Two of these carry a delivery cart's rack and control tower above its chassis deck. Measure y forward from the axle and z from the deck's top.

- From below: M6 screws through the 6 mm deck at y = −230, −40 and 240, reaching 14 mm in
- On top, at z = 40: a 5 mm plate, with M6 screws at y = −120, 20 and 160, reaching 15 mm in
- The tower's foot clamps through that plate with M6 at y = −303 and −265, also 15 mm in
- Screw heads in the deck stand 14.7 mm to one side of the screws' line
- Load per bar: 360 N down, and 37 N m when someone pulls the tower
- Room along the deck: y = −335 to 315
- 80 a year, indoors

The bar is a spacer that must also hold threads, and a solid flat bar does both. I saw it from 20 × 40 mm 6061-T6 and stand it on edge, so the stock's own height sets the plate at 40 mm. Only sawing, drilling and tapping remain.

It runs from y = −315 to 290, which puts 9 mm of metal behind the last tower screw. At 20 mm wide it leaves 4.7 mm to the neighbouring screw heads.

The M6 threads are 17 mm deep, with core holes to 20 mm. Holes from above and below would meet at mid-height, but their places along the bar differ by at least 35 mm.

The tower's pull is the worst load. Even if a 6 mm hole is taken out of the full height, bending is 37,000 / (14 × 40² / 6) = 10 MPa. Width for the threads decides the section, not strength.

The part in CadQuery (millimetres):

```python
"""Load bar. Here z = 0 is the floor, so the deck's top lies at z = 326."""

import cadquery as cq

PITCH = {3: 0.5, 4: 0.7, 5: 0.8, 6: 1, 8: 1.25, 12: 1.75}


def drill(body, d, places, z, depth):
    """Holes that start at height `z`; a positive depth goes up, a negative one down."""
    plane = cq.Workplane("XY", origin=(0, 0, z))
    return body.copyWorkplane(plane).pushPoints(places).circle(d / 2).cutBlind(depth)


def tap(body, m, places, z, depth):
    """Blind tapped holes; the core hole goes three pitches deeper."""
    extra = 3 * PITCH[m] if depth > 0 else -3 * PITCH[m]
    body = drill(body, m, places, z, depth)
    return drill(body, m - PITCH[m], places, z, depth + extra)


PLATE_T = 6
DECK_Z = 320
DECK_TOP = DECK_Z + PLATE_T
BAR_THREAD = 17
BAR_W = 20
BAR_H = 40
BAR_Y = (-315, 290)
BAR_SCREW_Y, ADAPTER_SCREW_Y, FOOT_SCREW_Y = (-230, -40, 240), (-120, 20, 160), (-303, -265)
BAR_FEET = [(0, y) for y in BAR_SCREW_Y]
BAR_HEADS = [(0, y) for y in ADAPTER_SCREW_Y + FOOT_SCREW_Y]

bar = cq.Workplane("XY", origin=(0, BAR_Y[0], DECK_TOP)).box(
    BAR_W, BAR_Y[1] - BAR_Y[0], BAR_H, centered=(True, False, False)
)
bar = tap(bar, 6, BAR_FEET, DECK_TOP, BAR_THREAD)
bar = tap(bar, 6, BAR_HEADS, DECK_TOP + BAR_H, -BAR_THREAD)

result = bar
```
